This part closes the top of a tubular solenoid magnetically and fixes the solenoid in its housing. Heights are from its underside.

- Housing: bore 49 mm, stepping in to 48 mm at height 0; the part rests on that step.
- Three M4 screws come in through the housing's wall at height 12.3 mm, at 0°, 120° and 240°, and must find threads here.
- A steel pole, Ø16 where it passes through, hangs from the centre by a Ø19 flange on top and is pulled down with about 40 N. The plunger's landing pushes it upward, so it must be locked from below.
- A shell, Ø42 outside and 1 mm thick, butts against the underside. Three tabs of 20° pass up at 60°, 180° and 300° and are folded outward.
- The bobbin's post, 5.5 radially × 8 mm, passes through at 270°, 14 mm out, and must not turn.
- Air must pass along the coil. 3,000 a year.

Flux crosses this part from pole to shell, so it has to be steel. At the pole's edge 2.5 mm of thickness gives π × 16 × 2.5 = 126 mm², which matches the shell's 129 mm². DC01 sheet also bends well, and laser cutting spares a die.

The disc is Ø48.8, with 0.1 mm of room all round in the housing. Three lugs, 9 mm wide, are bent up to 16.5 mm and tapped M4; the 2.5 mm sheet holds about three and a half threads. The disc is cut back to a flat beside each lug, just behind the start of the bend, so the bend doesn't tear the disc.

The middle hole is reamed for the press fit, with a 0.7 mm countersink below into which the pole's edge is staked. Three curved slots take the shell's tabs, and their outer walls centre it. The post's opening has 0.25 mm of play all round. Five 5 mm holes let air through.

CAD program (build123d, mm):

```python
"""Upper flux plate."""

import math
from build123d import *

SEAT_H = 96.5
CAP_SCREW_ANGLES = (0, 120, 240)
CAP_SCREW_H = 108.8
CAP_M = 4
PLATE_T, PLATE_VENT_D, PLATE_VENT_R, PLATE_VENT_ANGLES = 2.5, 5, 15, (30, 90, 150, 210, 270, 330)
TOP_PLATE_D = 48.8
TOP_PLATE_HOLE = 16
HANGER_R, HANGER_W, HANGER_H, HANGER_BEND, HANGER_CORNER, HANGER_ROOT = 23.9, 9, 16.5, 1.5, 2, 0.5  # three tapped lugs of the upper plate
STAKE = 0.7
SHELL_D = 42
TAB_ANGLES = (60, 180, 300)
TAB_ARC = 20
TAB_PLAY = 0.15
TAB_SLOT_W = 2.5
POST_ANGLE = 270
POST_R = 14
POST_W = 8
POST_DEPTH = 5.5
POST_CORNER = 1
POST_PLAY = 0.25
HANGER_FOOT = HANGER_R - PLATE_T - HANGER_BEND  # where the lugs' bends begin


def polar(r, angle, z=0):
    return r * math.cos(math.radians(angle)), r * math.sin(math.radians(angle)), z


def facing(angle, z=0, r=0):
    """An upright plane that looks outward at this angle; its y points up."""
    return Plane(polar(r, angle, z), x_dir=polar(1, angle + 90), z_dir=polar(1, angle))


def tab_slots():
    """Their outer walls centre the shell and keep its seam shut."""
    middle = SHELL_D / 2 + TAB_PLAY - TAB_SLOT_W / 2
    arc = TAB_ARC + 2 * math.degrees(2 * TAB_PLAY / middle)
    with BuildSketch() as slots:
        for angle in TAB_ANGLES:
            with BuildLine(mode=Mode.PRIVATE) as line:
                CenterArc((0, 0), middle, angle - arc / 2, arc)
            trace(line.line, TAB_SLOT_W)
    return slots.sketch


def post_outline(play=0):
    with BuildSketch() as post:
        with PolarLocations(POST_R, 1, POST_ANGLE):
            RectangleRounded(POST_DEPTH + 2 * play, POST_W + 2 * play, POST_CORNER + play)
    return post.sketch


def upper_plate_outline(reach):
    """A disc with three flats, from which the lugs stand out so far."""
    with BuildSketch() as outline:
        Circle(TOP_PLATE_D / 2)
        with PolarLocations(HANGER_FOOT - HANGER_ROOT, len(CAP_SCREW_ANGLES)):
            Rectangle(TOP_PLATE_D, TOP_PLATE_D, align=(Align.MIN, Align.CENTER), mode=Mode.SUBTRACT)
        with PolarLocations(reach / 2, len(CAP_SCREW_ANGLES)):
            Rectangle(reach, HANGER_W)
    return outline.sketch


with BuildPart() as plate:
    with BuildSketch():
        add(upper_plate_outline(HANGER_FOOT))
        Circle(TOP_PLATE_HOLE / 2, mode=Mode.SUBTRACT)
        with Locations(*[polar(PLATE_VENT_R, angle) for angle in PLATE_VENT_ANGLES if angle != POST_ANGLE]):
            Circle(PLATE_VENT_D / 2, mode=Mode.SUBTRACT)
        add(post_outline(POST_PLAY), mode=Mode.SUBTRACT)
        add(tab_slots(), mode=Mode.SUBTRACT)
    extrude(amount=PLATE_T)
    chamfer([e for e in plate.edges().group_by(Axis.Z)[0].filter_by(GeomType.CIRCLE) if abs(e.radius - TOP_PLATE_HOLE / 2) < 0.001], STAKE)
    for angle in CAP_SCREW_ANGLES:
        with BuildSketch(facing(angle - 90)):
            with Locations((HANGER_FOOT, PLATE_T + HANGER_BEND)):
                Circle(PLATE_T + HANGER_BEND)
                Circle(HANGER_BEND, mode=Mode.SUBTRACT)
                Rectangle(HANGER_H, HANGER_H, align=(Align.MIN, Align.MAX), mode=Mode.INTERSECT)
        extrude(amount=HANGER_W / 2, both=True)
        with BuildSketch(facing(angle, PLATE_T + HANGER_BEND, HANGER_R)) as lug:
            Rectangle(HANGER_W, HANGER_H - PLATE_T - HANGER_BEND, align=(Align.CENTER, Align.MIN))
            fillet(lug.vertices().group_by(Axis.Y)[-1], HANGER_CORNER)
            with Locations((0, CAP_SCREW_H - SEAT_H - PLATE_T - HANGER_BEND)):
                Circle(CAP_M / 2, mode=Mode.SUBTRACT)
        extrude(amount=-PLATE_T)

result = plate.part
```
